A small gear motor turns each door of a delivery robot. It centres itself on the shaft that it drives, and something must keep its case from turning without forcing it sideways. Four doors per robot, two of them mirrored: 4,000 parts a year.

Datum: the motor's shaft axis, mounting face of the gearbox, which looks down.

- Gearbox: 46 × 32 mm, from x = −31.5 to 14.5, with M3 threads at (−25,±9) and (8,±9). A boss 10 mm across stands 0.8 mm proud round the shaft.
- Motor: 24.4 mm across, runs on to x = −70.5, only 0.3 mm above the mounting face.
- Support: a flat plate under the part, open below the gearbox. One slot at (−102,6), 3 mm longer in x than an M4 screw needs; the screw comes from below.
- Torque: at most 1.5 N m.
- Room: y from −25 to 24. In it, on the same plate, stand the door's lock, 16 mm across at (−86,−14), and a switch's nut, 8 mm across flats at (−105,−17).
- Dry interior.

One screw in a slot can take the torque and still leave the motor free to find its centre. The part is therefore a flat arm that reaches from the gearbox to that slot. At 102 mm the screw sees only 1.5 / 0.102 = 15 N.

It is laser cut from 1.5 mm galvanised sheet and stays flat, because the motor lies just 0.3 mm above it. Being flat, it also serves the mirrored doors when turned over, so one shape covers all 4,000.

Under the gearbox it is as wide as the case, 32 mm, with four 3.4 mm holes and an 11 mm one for boss and shaft. It then narrows to 17.5 mm, and passes the lock with 4.7 mm to spare. There the stress is about 15 × 40 / 77 = 8 MPa, so width is set by the lock, not strength.

The end has a 5.4 mm hole for a pressed-in M4 nut. It lies beyond the motor's tail, where the nut has room. The nut must stand on the upper face, so the arms for the mirrored doors get it from the other side.

The part in FreeCAD (millimetres):

```python
"""Torque arm. A door motor finds its place on its own shaft; this arm keeps it from turning. With the one screw out, from below, the motor lifts off. Here the shaft's axis is at SHAFT_AT, and the gearbox's mounting face at z = SHEET_T / 2."""

import math

import FreeCAD as App
import Part
from FreeCAD import Vector

CLEAR = {2: 2.4, 3: 3.4, 4: 4.5, 5: 5.5, 6: 6.6, 10: 10.5}  # ISO 273 clearance holes
CLINCH_NUT_D = 5.4
SHEET_T = 1.5
SHAFT_AT = (180, -148)
GEARBOX = (46, 32, 25)
GEARBOX_END = 14.5
GEARBOX_HOLES = [(x, y) for x in (-25, 8) for y in (-9, 9)]
MOTOR_L = 31
ARM_SCREW = (78, -142)
ARM_EYE = 15


def outline(points):
    """A closed face through the points; the third number rounds that corner."""
    corners = [Vector(x, y, 0) for x, y, r in points]
    arcs = []
    for i, corner in enumerate(corners):
        r = points[i][2]
        u = (corners[i - 1] - corner).normalize()
        v = (corners[(i + 1) % len(corners)] - corner).normalize()
        half = u.getAngle(v) / 2
        setback = r / math.tan(half)
        middle = (u + v).normalize() * (r / math.sin(half) - r)
        arcs.append((corner + u * setback, corner + middle, corner + v * setback))
    edges = []
    for i, (start, middle, end) in enumerate(arcs):
        edges.append(Part.LineSegment(arcs[i - 1][2], start).toShape())
        edges.append(Part.Arc(start, middle, end).toShape())
    return Part.Face(Part.Wire(edges))


def holes(*patterns):
    """The round holes through the sheet: each pattern is a diameter and its places."""
    return [
        Part.makeCylinder(d / 2, SHEET_T, Vector(x, y, -SHEET_T / 2))
        for d, places in patterns
        for x, y in places
    ]


MOTOR_SCREWS = [(SHAFT_AT[0] + x, SHAFT_AT[1] + y) for x, y in GEARBOX_HOLES]
GEARBOX_AT = (SHAFT_AT[0] + GEARBOX_END - GEARBOX[0] / 2, SHAFT_AT[1])

(x, y), (a, b), eye = GEARBOX_AT, ARM_SCREW, ARM_EYE / 2
near, far, front, back = x - GEARBOX[0] / 2, x + GEARBOX[0] / 2, y - GEARBOX[1] / 2, y + GEARBOX[1] / 2
profile = outline([(a - eye, b - eye, 5), (near - MOTOR_L, b - eye, 10), (near, front, 10), (far, front, 3), (far, back, 3), (a - eye, back, 5)])
arm = profile.translated(Vector(0, 0, -SHEET_T / 2)).extrude(Vector(0, 0, SHEET_T))
arm = arm.cut(holes((CLEAR[3], MOTOR_SCREWS), (11, [SHAFT_AT]), (CLINCH_NUT_D, [ARM_SCREW])))

result = arm
Part.show(result)
```
